This part joins the socket of a prosthetic leg to the standard pyramid on top of the knee.

Datum: centre of the pyramid's dome, z up.
- Dome of radius 25. The part sits on it and must be able to tilt 7 degrees about either level axis, one at a time.
- Pyramid: top at z = 36.5, within 21 mm diameter, upper corners chamfered by 1.5 mm, flanks at 14 degrees widening upward. Four M8 x 14 set screws, 90 degrees apart, press square on the flanks at z = 30.2, 7.2 mm from the axis.
- Socket floor: underside at z = 33, 4.7 mm thick, with a 36.2 mm bore.
- Above the floor an anchor has an M36 x 1.5 thread from z = 37.7 to 47. Its six lugs, 6 mm thick on a 36 mm circle, end level with the floor's underside. They take the tightening force.
- Load: 1,500 N down, with 200 N m of bending.
- Sweat; aligned again and again. 4,000 a year.

Everything except the screw holes is round, so it is turned from bar. The M8 threads are tightened again at each alignment and the seat rubs on a hard dome, which calls for hardenable 420 stainless.

The bore is 29 mm. At 7 degrees of tilt the pyramid's corners reach a radius of about 14.1 mm, so 0.4 mm stays free. Below it the seat is turned to the dome's radius, between 29 and 34 mm diameter.

The body is 41 mm across. With the socket upright, that gives each set screw about 6 mm of thread, and its outer end lies nearly flush. At 7 degrees of tilt the screw on the side that the pyramid leaves goes 3.4 mm further in and keeps only about 3 mm of thread. That side then needs an M8 x 16, which keeps about 5 mm. The screw holes slope by 14 degrees to meet the flanks squarely. To hold 200 N m, one screw takes about 200/0.031 = 6.5 kN.

A 44 mm flange stops on the lugs, which reach out to a radius of 21. Above it a 33.6 mm relief lets the thread run out. This is the thinnest section, at 2.3 mm: with bending and weight together it sees about 130 MPa.

CAD program (CadQuery, mm):

```python
"""Socket receiver."""

import math
import cadquery as cq

EDGE = 0.3
LEAD = 0.5
SOCKET_FLOOR = 33
DOME_R = 25
PYRAMID_FOOT = 24.5
PYRAMID_NECK = 11.5
PYRAMID_FLANK = 14
RECEIVER_BORE, RECEIVER_MOUTH = 29, 34


def on_dome(d):
    """The point of the dome at a diameter, as (radius, z)."""
    return d / 2, math.sqrt(DOME_R ** 2 - (d / 2) ** 2)


RECEIVER_RIM = on_dome(RECEIVER_MOUTH)[1]
GRIP_Z = 30.2
GRIP_SCREW = 14
GRIP_THREAD, GRIP_THREAD_DEPTH = 8, 16.5
GRIP_R = PYRAMID_NECK / 2 + (GRIP_Z - PYRAMID_FOOT) * math.tan(math.radians(PYRAMID_FLANK))
ANCHOR_THREAD, RECEIVER_FLANGE, RECEIVER_TOP = 36, 44, 47  # M36 x 1.5 of threaded socket adapters

receiver = (
    cq.Workplane("XZ")
    .moveTo(*on_dome(RECEIVER_MOUTH))
    .lineTo(35 / 2, RECEIVER_RIM)
    .lineTo(41 / 2, 22)
    .lineTo(41 / 2, SOCKET_FLOOR - 1.6)
    .lineTo(RECEIVER_FLANGE / 2, SOCKET_FLOOR - 1)
    .lineTo(RECEIVER_FLANGE / 2, SOCKET_FLOOR - EDGE)
    .lineTo(RECEIVER_FLANGE / 2 - EDGE, SOCKET_FLOOR)
    .lineTo(33.6 / 2, SOCKET_FLOOR)
    .lineTo(33.6 / 2, 36)
    .lineTo(ANCHOR_THREAD / 2, 36)
    .lineTo(ANCHOR_THREAD / 2, RECEIVER_TOP - 1)
    .lineTo(ANCHOR_THREAD / 2 - 1, RECEIVER_TOP)
    .lineTo(RECEIVER_BORE / 2 + LEAD, RECEIVER_TOP)
    .lineTo(RECEIVER_BORE / 2, RECEIVER_TOP - LEAD)
    .lineTo(*on_dome(RECEIVER_BORE))
    .threePointArc(on_dome((RECEIVER_BORE + RECEIVER_MOUTH) / 2), on_dome(RECEIVER_MOUTH))  # sits on the dome
    .close()
    .revolve(360, (0, 0, 0), (0, 1, 0))
)

# the grip screws point down at the flanks of the pyramid
flank = math.radians(PYRAMID_FLANK)
outward = cq.Vector(math.cos(flank), 0, -math.sin(flank))
grip_screw = cq.Plane(
    origin=cq.Vector(GRIP_R, 0, GRIP_Z) + outward * GRIP_SCREW,
    xDir=(0, 1, 0),
    normal=outward,
)
grip_hole = (
    cq.Workplane(grip_screw)
    .workplane(offset=3)
    .circle(GRIP_THREAD / 2)
    .extrude(-GRIP_THREAD_DEPTH)
)
for turn in range(0, 360, 90):
    receiver = receiver.cut(grip_hole.rotate((0, 0, 0), (0, 0, 1), turn))

result = receiver
```
